Please design the strut between the drone's belly and its skid. At the top it enters a 20.2 mm bore, 33 mm deep. At the bottom it is fixed in a 20.4 mm bore, 29 mm deep. The floors of the two bores are 345.6 mm apart on one axis, which leans 21.5 degrees from the vertical.

An M5 wing screw enters the upper bore from one side, 21 mm from its floor, and must keep the strut from dropping out. It may come from either side.

At a hard landing the strut carries 570 N along its length. If the tie between the skids has worked loose, it also sees 63 N·m where it leaves the upper bore, and it must not yield. It gets sprayed and hosed. Weight matters; 400 a year.

Both bores ask for a round 20 mm strut, so only the wall is open. I take drawn 6061-T6 tube with a 1 mm wall, sawn to 345.6 mm and anodised.

The bending case sets that wall. A 20 × 1 tube has 270 mm³, so 63 N·m gives 234 MPa, under the alloy's typical yield of about 276 MPa. A 0.8 mm wall has 223 mm³ and would reach 283 MPa. The 570 N along the tube adds only about 10 MPa over its 60 mm². Together they make 243 MPa, and drawn 6061-T6 tube is guaranteed only about 240 MPa. Tube at that minimum would just yield, so order it with a mill certificate that shows a yield of at least 260 MPa, which leaves 7% in hand.

A 5.2 mm hole for the wing screw goes through both walls, 21 mm from the top, so the screw can enter from either side. It lies 12 mm inside the upper bore, away from the section that bends most. The tube weighs about 56 g.

The model, in CadQuery:

```python
"""Leg. z = 0 is its upper end, and Z runs down it towards the skid."""

import math
import cadquery as cq

BELLY_Z = 365
GEAR_D = 20
GEAR_WALL = 1
FOOT_SOLE = 13
SKID_Z = GEAR_D / 2 + FOOT_SOLE  # height of the skid's axis above the ground
LEG_LEAN = 21.5
LEG_REACH = (BELLY_Z - SKID_Z) / math.cos(math.radians(LEG_LEAN))
TEE_STOP = 13
LEG_SEAT = 9
LEG_PIN = 30
LEG_L = round(LEG_REACH - LEG_SEAT - TEE_STOP, 1)


def make_tube(d, wall, length):
    return cq.Workplane("XY").circle(d / 2).circle(d / 2 - wall).extrude(length)


pin_hole = (
    cq.Workplane("XZ", origin=(0, 0, LEG_PIN - LEG_SEAT))
    .circle(2.6)
    .extrude((GEAR_D + 1) / 2, both=True)
)
leg = make_tube(GEAR_D, GEAR_WALL, LEG_L).cut(pin_hole)

result = leg
```
